- Sits at the rear edge of a cassette adapter. It bears the tail of the 200 mm cassette's right foot and stops the foot from moving inward.
- Sizes count from the adapter's centre and top face; x right, y to the rear.
- The foot's underside is 4 mm above the plate, and its inner side must stay outside x = 89.5, near y = 145.
- The plate ends at y = 151. A notch for the robot's hand begins at x = 64.5 and runs inward. The rear corner has a 36 mm radius about (90.5, 115).
- Worst load: 90 N downward, when the cassette touches here first.
- Plastic slides on it at every set-down; clean room, isopropanol.
- One per adapter, 300 a year.

Little plate is left between the notch and the round corner, so the block is a narrow strip, 34 × 10 mm. It starts 2 mm from the notch, ends 1.5 mm before the rear edge, and its outer corner just stays inside the plate's radius.

The inner 23 mm stands 8 mm high and ends at x = 89.5, where it stops the foot. The outer 11 mm is only 4 mm high and carries it.

Two M3 screws, 10 mm apart along the strip, go through the high part, where there is depth to sink their heads by 3.5 mm. The low seat stays free of holes.

Milled white acetal suits the sliding plastic foot, sheds little and stands the wiping. At 90 N on a seat of 11 × 10 mm the pressure is below 1 MPa.

CAD program (CadQuery, mm):

```python
"""Right end block. The origin is its inner front corner, on the plate's top face at x = 66.5, y = 139.5 from the adapter's centre."""

import cadquery as cq

CLEAR = {2.5: 2.9, 3: 3.4, 4: 4.5, 5: 5.5, 6: 6.6, 8: 9}
COUNTERBORE = {3: 6.5, 4: 8, 5: 10, 6: 11, 8: 15}

SEAT_H = 4  # the cassette stands this far above the plate
END_BLOCK = (34, 10, 8)
END_RIB = 23
END_BLOCK_SCREWS = [(x, END_BLOCK[1] / 2) for x in (5, 15)]

guide = (
    cq.Workplane("XY")
    .box(*END_BLOCK[:2], SEAT_H, centered=False)
    .union(cq.Workplane("XY").box(END_RIB, *END_BLOCK[1:], centered=False))
    .faces(">Z")
    .workplane(origin=(0, 0, 0))
    .pushPoints(END_BLOCK_SCREWS)
    .cboreHole(CLEAR[3], COUNTERBORE[3], 3.5)
)

result = guide
```
